The landing skids of a camera drone are 14 mm tubes, and both ends of each need a soft foot that closes the tube, grips the ground and stays on without tools or glue. In a hard landing one foot takes about 80 N, at -10 to +40 °C; a fitting at the middle of the skid reaches 9.4 mm from the tube's axis, and the feet must touch down before it. Yearly need: 20,000.

Staying on by grip alone asks for an elastic sleeve. The bore is 13.6 mm, so it stretches 0.4 mm over the tube, and it covers 22 mm of length. A flared mouth, 2 mm deep, starts it on the tube, and a 3 mm end wall closes the tube and stops the cap.

Silicone remains soft in frost. It is pressed round a mandrel, in a mould parted along the axis, and stretches off the mandrel afterwards.

The outside is 25 mm at its middle, so the tube's axis rides 12.5 mm up and the cap meets the ground 3.1 mm before the middle fitting. It is barrel-shaped, falling to 19 mm at the ends, so a tilted skid still lands on rubber and not on an edge. Two grooves, 1.6 mm wide and about as deep, give the tread edges to grip with and leave 3.5 mm of rubber over the tube.

CAD program (build123d, mm):

```python
"""Skid cap."""

from build123d import *

SKID_D = 14
CAP_D = 25
CAP_L = 25
CAP_END = 3
CAP_BORE = SKID_D - 0.4

r = CAP_D / 2
with BuildPart() as cap:
    with BuildSketch(Plane.XZ):
        with BuildLine():
            Polyline((r - 3, 0), (CAP_BORE / 2 + 1, 0), (CAP_BORE / 2, 2), (CAP_BORE / 2, CAP_L - CAP_END), (0, CAP_L - CAP_END), (0, CAP_L), (r - 3, CAP_L))
            ThreePointArc((r - 3, CAP_L), (r, CAP_L / 2), (r - 3, 0))
        make_face()
        with Locations((r, CAP_L / 2)), GridLocations(0, CAP_L / 2 - 1, 1, 2):
            Rectangle(4.4, 1.6, mode=Mode.SUBTRACT)
    revolve(axis=Axis.Z)

result = cap.part
```
